- One of two grips on a pastry cutter, pushed and steered with floury hands.
- Datum: the end face toward the tool.
- Takes a steel tang on its axis: 9.5 x 2.0 mm, 28 mm long, barbed edges, tip narrowed to 8 mm. It must never work loose.
- A steel cup, 15.0 mm inside, 6.5 mm deep and 16 mm outside, fits over the first few millimetres.
- Load: 30 N from the hand, with about 3.2 N m of bending where the tang enters.
- Closed, the two grips stand 51 mm apart, centre to centre, in a drawer space 90 mm wide. Up to 90 mm of length is free.
- Traditional kitchen look; washed by hand, not by machine.
- Needed: 100,000 a year.

Beech suits the look and hand washing, and needs no mould. It is turned with the grain along the axis, then varnished. The pear shape is three tangent arcs, 65 mm long with the neck and 30 mm at the fullest, so two closed grips take 81 of the 90 mm.

A round bore alone can't hold a flat tang. The bore is 6 mm across and 31 mm deep, with a broached groove on each side, 9.4 mm across the pair and 2 mm wide. The tang's edges bed in them 0.1 mm tight, and its tip stops on their ends at 28 mm. The bore goes 3 mm deeper, with room for epoxy round the tang. With the bore filled with epoxy, bending presses on the wood with about 6 × 3200/(9.5 × 28²) = 2.6 MPa, which beech bears.

The grooves leave only 2.7 mm of wood at the 14.8 mm neck, which is why the steel cup matters there. The neck is 6.8 mm long, so the cup seats on its end face before it reaches the shoulder.

The model, in CadQuery:

```python
"""Handle."""

import math

import cadquery as cq

GRIP = 0.1  # of press fits
ARM_W = 9.5
ARM_T = 2
TANG_L = 28
FERRULE_D = 16
FERRULE_L = 7
FERRULE_T = 0.5
NECK_D, NECK_CHAMFER = FERRULE_D - 2 * FERRULE_T - 0.2, 1  # with room for epoxy
NECK_L = FERRULE_L - FERRULE_T + 0.3  # the ferrule seats on its bottom, clear of the handle's shoulder
HANDLE_L, HANDLE_D, THROAT_D = 65, 30, 16.5
WAIST_D, WAIST_AT, BELLY_AT = 25, 32.5, HANDLE_L - HANDLE_D / 2
BORE_D, BORE_L, BORE_MOUTH = 6, TANG_L + 3, 7
TANG_SLOT = ARM_W - GRIP, ARM_T  # a groove each side of the bore beds the tang's edges and stops its tip


def pear():
    """The handle's three tangent arcs: throat, belly and dome."""
    mid = HANDLE_D / 2 * math.sqrt(0.5)
    return (
        cq.Workplane("XZ")
        .moveTo(0, HANDLE_L)
        .threePointArc((mid, BELLY_AT + mid), (HANDLE_D / 2, BELLY_AT))
        .tangentArcPoint((WAIST_D / 2, WAIST_AT), relative=False)
        .tangentArcPoint((THROAT_D / 2, NECK_L), relative=False)
    )


part = (
    pear()
    .lineTo(NECK_D / 2, NECK_L)
    .lineTo(NECK_D / 2, NECK_CHAMFER)
    .lineTo(NECK_D / 2 - NECK_CHAMFER, 0)
    .lineTo(0, 0)
    .close()
    .revolve(360, (0, 0, 0), (0, 1, 0))
    .faces("<Z")
    .workplane(origin=(0, 0, 0))
    .cskHole(BORE_D, BORE_MOUTH, 90, BORE_L)
)

result = part.cut(cq.Workplane("XY").rect(*TANG_SLOT).extrude(TANG_L))
```
